A plastic cap closes the electronics end of a robot joint, and this piece keeps dust and splashes out between cap and housing.

- The housing's rim is a plane slanted 15° across a round barrel. Measured square to the barrel's axis, it is 102.3 mm outside; inside it runs from 95.6 mm at the low end to 97.0 mm at the high end.
- The cap's facing land starts at 98.1 mm diameter at the low end and 96.7 mm at the high end. Its skirt is at least 102.9 mm inside.
- Screwed down on its posts, the cap leaves 1.35 mm between the two lands.
- Protection is IP54. The cap comes off for service and goes back on.
- 1,800 a year.

The gap is fixed by the cap's posts, so the seal must be soft enough to fill it without lifting a plastic cap. Closed-cell EPDM foam does that, and its cut edges do not soak up water. A 2 mm sheet squeezed to 1.35 mm gives up about a third of its thickness.

A round barrel cut at 15° has an elliptical rim, so the ring is an ellipse: 100.9 × 104.5 mm outside and 94.5 × 97.8 mm inside. It lies flat on the slanted rim without stretching.

The ring is 3.2 mm wide across the short axis. At the low end, where the cap's land starts farthest out, 1.4 mm of it is still squeezed. Outside, at least 1 mm stays free to the skirt, so the foam does not catch as the cap goes on.

Nothing in the ring's shape holds it in place. Loose, it could shift 1 mm until it met the skirt, which would leave only 0.4 mm squeezed at the low end, and it would drop off when the cap is taken from a joint that lies on its side. So the sheet has a self-adhesive back. The ring is stuck to the housing's rim, wiped clean, 0.7 mm in from the rim's outer edge all round, and stays there when the cap comes off. Stuck 0.5 mm out of place, it still has 0.9 mm squeezed at the low end.

A flat outline in soft sheet needs only a steel-rule die.

The part in build123d (millimetres):

```python
"""Large cap gasket, drawn flat: z = 0 is the self-adhesive face on the housing's rim, and X runs up the rim's slant."""

from math import cos, radians, sin
from build123d import *

WASHER = {3: (7, 0.5), 4: (9, 0.8)}  # outside, thickness
BEARINGS = {6704: (20, 22.2, 27, 4), 6802: (15, 17.9, 24, 5), 6804: (20, 23.8, 32, 7), 6805: (25, 28.8, 37, 7)}  # bore, inner ring, outside, width
RIM_SLANT = 15
LAND = 1
CAP_WALL = 2
CAP_POCKET = 3
FOAM = 2
SHAFT_BORE = 11
CAM_PILOT = 1.5
BEARING_DIP = 3.5
PLATE_THICK = 9
TUBE_END = 23.5
BOARD_THICK = 1.6
HUB_FLOOR = BOARD_THICK
POST = 35
UPPER_TUBE = 70
FITTING_COLLAR = 3
LAP_WALL = 2.5


class Module:
    """Sizes of a joint module. Z is its axis, with the output below and the cap above; X is the branch."""

    def __init__(self, name, **sizes):
        self.name = name
        vars(self).update(sizes)
        self.pilot = self.seam - 4
        self.recess = self.flange - LAND
        self.rim = self.front + self.ring + self.gap + LAND  # to the rim of the socket that the output stands in
        self.face = self.rim + self.recess
        self.output_face = self.front + self.ring + 0.5
        self.floor = self.branch - self.recess
        self.inside = int(self.barrel) - 6
        self.plate = self.inside - 2
        self.spigot = self.stator - 2
        self.deck = self.seat + PLATE_THICK
        self.top = self.deck + POST + CAP_WALL + CAP_POCKET
        self.stack_end = self.stack_at + self.stack
        self.bearing_at = self.gear_back - BEARING_DIP
        self.cam_at = -self.output_face + 3.5
        self.shaft_at = self.cam_at + self.cam_width - CAM_PILOT
        self.journal = BEARINGS[self.front_bearing][0]
        self.cam_pcd = (self.journal + SHAFT_BORE) / 2
        self.wire_r = self.inside / 2 - 3.5
        self.rib_angles = [(k + 0.5) * 360 / self.ribs for k in range(self.ribs)]
        self.plate_points = [((self.plate / 2 - 4) * cos(radians(a)), (self.plate / 2 - 4) * sin(radians(a))) for a in self.plate_angles]
        self.pin_z = LAND - self.flange / 2
        self.mid_ring = self.seam_pcd / 2 - self.screw - 1.5
        self.tube_length = self.face + self.deck + TUBE_END - HUB_FLOOR
        self.eye = WASHER[self.screw][0] + 0.5
        self.lap = self.link - 2 * LAP_WALL
        self.flare = 2 * LAND + self.gap + FITTING_COLLAR + (self.seam - self.link) / 2 + 4
        self.rim_plane = Plane((0, 0, self.rear), x_dir=(cos(radians(RIM_SLANT)), 0, sin(radians(RIM_SLANT))), z_dir=(-sin(radians(RIM_SLANT)), 0, cos(radians(RIM_SLANT))))
        self.socket = Plane((self.branch, 0, 0), x_dir=(0, 0, 1), z_dir=(1, 0, 0))


LARGE = Module(
    "Large", barrel=101.5, seam=98, front=55, rear=42, branch=64.5, blend=5, step=(36, 54), link=UPPER_TUBE, post_r=42, post_angles=(45, 135, 225, 315),
    ring=4.5, gap=4.5, flange=6, neck=70, seam_pcd=82, screw=4, screw_rib=6.6, screw_length=14, pin=3, link_pin_angle=0,
    size=20, gear=90, gear_pcd=84, ribs=12, gear_screw=35, gear_sunk=5.2, gear_back=-31, race=73, roller=4, spline=52, output_pcd=62, cam_width=8, cam_screw=3,
    shoulder=-27, stator=70, air_gap=42, rotor_bore=22, stack_at=-23, stack=35, winding=4, slots=18, poles=16,
    front_bearing=6805, rear_bearing=6804, seal=33, boss=44, seat=17, plate_angles=(75, 165, 255, 345), board=88,
    flange_angles=range(0, 360, 30), dowel_angles=(45,), cam_hub=28, hub_seal=35,
    rated=64, peak=107)
CUT = Mode.SUBTRACT
m = LARGE

with BuildPart() as part:
    with BuildSketch():
        for d, mode in ((m.barrel - 0.6, Mode.ADD), (m.barrel - 7, CUT)):
            Ellipse(d / 2 / cos(radians(RIM_SLANT)), d / 2, mode=mode)
    extrude(amount=FOAM)

result = part.part
```
